Front wall of a sandblast cabinet, where the user's gloved arms go in. Origin: middle of the shell's lower front edge, x right, y up, in mm. The shell is 860 wide. The roof starts at y = 370 and rises rearward at 21°. Roof (M5 every 129, 17 up the slope) and left panel (M5 at y = 115, 220, 325, 14 back) are 1.2 thick and lap over 20 wide tape, squeezed to 1. The roof's own sides turn down 25 and meet this wall's at a mitre; seam sealer closes the corners. Door foam lands on the right edge, 6 to 21 back. Glove rings, spigot 185, six M4 on 207: (±173, 244). Air inlet, M16: (346, 52). Latch, M4: (385, 213) and (385, 261), pulling sideways 110 N. Legs, M6: x = ±392.5, y = 25 and 65. Floor and hopper, M6: x = 0, ±150, ±300, 14 back, up to 590 N. Sharp dust inside. 3,000 a year.

This wall holds two glove rings, a latch and one side of the work floor, and its edges must give tape and foam a flat seat. I cut it by laser from 1.2 mm DC01 steel, fold it and powder coat it.

All four edges turn inward, which stiffens the thin face and gives the screws a place. The side and bottom flanges are 25 mm, which on the right covers the door foam's reach of 21 mm. The top flange is 30 mm and bent by 69 degrees, so that it lies parallel to the roof. The left and top edges sit 2.2 mm inside the shell's outline: 1.2 for the neighbour's sheet and 1 for squeezed tape. The side flanges are mitred at the top.

The port holes are 187 mm, 1 mm clear of the spigots all round. M5 and M6 screws get 6 and 7.5 mm holes, which take up the scatter of the bends.

The part in FreeCAD (millimetres):

```python
"""Front panel. Here y counts from the ground: the shell's lower edge, y = 0 in the brief, is at y = 820."""

import FreeCAD as App
import Part
from FreeCAD import Vector
from math import atan2, cos, degrees, radians, sin, tan

SHEET, HEAVY = 1.2, 1.5
BEND = 2 * SHEET  # what a square bend takes off a panel's edge
FLANGE, TOP_FLANGE = 25, 30
CLEAR = {4: 4.5, 5: 6, 6: 7.5}  # clearance holes; M5 and M6 take up the scatter of the bends
LAP = 1
HALF_W = 430
FLOOR_Z = 820
FRONT_Z = 1190
SLOPE = 21
ROOF_ROW = 17
LEG_BOLT = 39
LEG_ROWS = (845, 885)
RIM_BOLT = 14
BARS_X = range(-300, 301, 150)
LATCH_X, LATCH_Z = 381, 1057
LATCH_BOLT = 24
PORTS = [(-173, 1064), (173, 1064)]
RING_BORE = 180
RING_WALL = 2.5
RING_PCD = 207
RING_BOLTS = [(RING_PCD / 2 * cos(radians(k)), RING_PCD / 2 * sin(radians(k))) for k in range(0, 360, 60)]
SPIGOT_D = RING_BORE + 2 * RING_WALL
INLET_AT = (346, 872)
INLET_THREAD = 16


def setback(angle):
    """From the sharp corner on a blank's upper face to where the bend begins."""
    return 2 * SHEET * tan(radians(angle / 2))


def plate(outline):
    """A flat of sheet, its upper face at z = 0."""
    points = [Vector(x, y, -SHEET) for x, y in outline]
    return Part.Face(Part.makePolygon(points + points[:1])).extrude(Vector(0, 0, SHEET))


def box(x0, x1, y0, y1):
    return [(x0, y0), (x1, y0), (x1, y1), (x0, y1)]


def flange(a, b, angle, width, trim=(0, 0)):
    """A bend along the edge a-b, the blank on its left, and the wall beyond it, `width` over all; its ends are cut back by `trim` at a and b."""
    a, b = Vector(*a), Vector(*b)
    half, flat = (a - b).Length / 2, width - setback(angle)
    centre = Vector(0, 0, -2 * SHEET)

    # origin mid-edge, x toward a, y outward
    edge = App.Placement((a + b) * 0.5, App.Rotation(Vector(0, 0, 1), degrees(atan2(a.y - b.y, a.x - b.x))))
    section = Part.Face(Part.makePolygon([
        Vector(-half, 0, -SHEET),
        Vector(-half, 0, 0),
        Vector(half, 0, 0),
        Vector(half, 0, -SHEET),
        Vector(-half, 0, -SHEET),
    ]))
    bend = section.revolve(centre, Vector(-1, 0, 0), angle)

    wall = plate([(-half, 0), (half, 0), (half - trim[0], flat), (trim[1] - half, flat)])
    turn = App.Placement(Vector(0, 0, 0), App.Rotation(Vector(1, 0, 0), -angle), centre)
    return [bend.transformed(edge.toMatrix()), wall.transformed((edge * turn).toMatrix())]


def holes(places, d, axis=Vector(0, 0, 1), reach=8):
    """Holes at places of the panel, along an axis."""
    return [Part.makeCylinder(d / 2, 2 * reach, Vector(*p) - axis * reach, axis) for p in places]


def upright(x0, x1, top, angle):
    """The panel before its holes: flanged all round, the top flange under the roof, the side flanges mitred to the roof's."""
    a, b, c, d = outline = box(x0 + BEND, x1 - BEND, FLOOR_Z + BEND, top - (SHEET + LAP) / cos(radians(SLOPE)) - setback(angle))
    mitre = (FLANGE - BEND) * tan(radians(angle / 2))
    flanges = (
        flange(a, b, 90, FLANGE)
        + flange(b, c, 90, FLANGE, trim=(0, mitre))
        + flange(c, d, angle, TOP_FLANGE)
        + flange(d, a, 90, FLANGE, trim=(mitre, 0))
    )
    return plate(outline).multiFuse(flanges).removeSplitter()


# x to the right, y up, z outward
panel = upright(SHEET + LAP - HALF_W, HALF_W, FRONT_Z, 90 - SLOPE)

slope = radians(SLOPE)
roof = [(x, FRONT_Z + ROOF_ROW * sin(slope), -ROOF_ROW * cos(slope)) for x in range(-387, 388, 129)]
left = [(-HALF_W, y, -14) for y in (935, 1040, 1145)]
legs = [(s * (HALF_W + HEAVY - LEG_BOLT), y) for s in (-1, 1) for y in LEG_ROWS]
rim = [(x, FLOOR_Z, -RIM_BOLT) for x in BARS_X]  # one at the front end of each crossbar of the work floor
rings = [(px + x, py + y) for px, py in PORTS for x, y in RING_BOLTS]
latch = [(LATCH_X + 4, LATCH_Z - LATCH_BOLT), (LATCH_X + 4, LATCH_Z + LATCH_BOLT)]

result = panel.cut(
    holes(roof, CLEAR[5], Vector(0, cos(slope), sin(slope)))
    + holes(left, CLEAR[5], Vector(1, 0, 0))
    + holes(legs, CLEAR[6])
    + holes(rim, CLEAR[6], Vector(0, 1, 0))
    + holes(rings, CLEAR[4])
    + holes(latch, CLEAR[4])
    + holes(PORTS, SPIGOT_D + 2)
    + holes([INLET_AT], INLET_THREAD + 0.4)
)
Part.show(result)
```
